The toy guitar has a green body and wants a white decorative plate on its front. Line workers should be able to place it without measuring.

Distances run along the neck from its root, positive toward the head, then across. The body's face is flat, with a rounded edge. Its outline runs from −56 to 9 and from −22 to 24, with a waist of about ±18 near −15. Three round knobs, 5.6 mm across and 2.6 high, stand at (−36.5, −9.7), (−27.3, −9.2) and (−18.1, −8.7). A pickup 7.2 × 11, with 0.6 mm corners and 1.9 high at its frame, stands at (−21.7, 1). The neck begins at −11, is 13.6 wide there and stands 0.6 above the face. Knobs and pickup should stay visible above the plate. It carries no load; indoor use, 200,000 a year.

Nothing pulls on this plate, so placing it is the real task. The knobs and pickup already stand on the body and can do the locating. Their openings have only 0.05 mm of gap all round, and with three holes and a rectangle the plate fits one way.

It is 1.1 mm thick, which leaves the pickup's 1.9 mm frame 0.8 mm proud and the knobs 1.5 mm. A notch 13.8 mm wide, from −11.1 onward, clears the raised neck. The curved outline follows the guitar's waist and is otherwise styling.

White ABS is moulded in a two-plate tool that parts at the flat back. The sides are straight; at 1.1 mm they release without draft. Glue on the back holds it.

The model, in CadQuery:

```python
"""Pickguard."""

import math
from itertools import accumulate
import cadquery as cq

PLAY = 0.1
NECK_OUTLINE = ((-11, -6.8), (68, -4.9), (68, 4.9), (-11, 6.8))
GUARD_OUTLINE = ((-6, 7.5), (-4.7, 11.2), (-6, 13.8), (-14, 12.6), (-25.4, 12.6), (-36.5, 16.8), (-40.6, 16.3), (-40, 8), (-42.6, -3.9), (-47.3, -14.5), (-45.3, -18.3), (-34.2, -16.2),
                 (-21.5, -13.8), (-12, -16.4), (-9, -16), (-11.5, -9.5), (-9, 0))
GUARD_THICK = 1.1
KNOBS = ((-36.5, -9.7), (-27.3, -9.2), (-18.1, -8.7))
KNOB_D = 5.6
PICKUP = (7.2, 11, 1.5)
PICKUP_AT = (-21.7, 1)


def loop(outline, z):
    """A closed curve through anticlockwise points at height z."""
    after = outline[1:] + outline[:1]
    run = [0.0, *accumulate(math.dist(p, b) for p, b in zip(outline, after))]
    points = [cq.Vector(x, y, z) for x, y in outline]
    return cq.Wire.assembleEdges([cq.Edge.makeSpline(points, periodic=True, parameters=run)])


def prism(outline, z0, z1):
    """A curved outline from z0 to z1."""
    return cq.Workplane(obj=cq.Solid.makeLoft([loop(outline, z0), loop(outline, z1)], True))


knobs = cq.Workplane("XY").pushPoints(KNOBS).circle(KNOB_D / 2 + 0.05).extrude(GUARD_THICK)
pickup = (
    cq.Workplane("XY")
    .box(PICKUP[0] + 0.1, PICKUP[1] + 0.1, GUARD_THICK, centered=(True, True, False))
    .edges("|Z")
    .fillet(0.6)
    .translate((*PICKUP_AT, 0))
)
neck = (
    cq.Workplane("XY")
    .box(20, 2 * (NECK_OUTLINE[3][1] + PLAY), GUARD_THICK, centered=(False, True, False))
    .translate((NECK_OUTLINE[0][0] - PLAY, 0, 0))
)

guard = prism(GUARD_OUTLINE, 0, GUARD_THICK).cut(knobs).cut(pickup).cut(neck)

result = guard
```
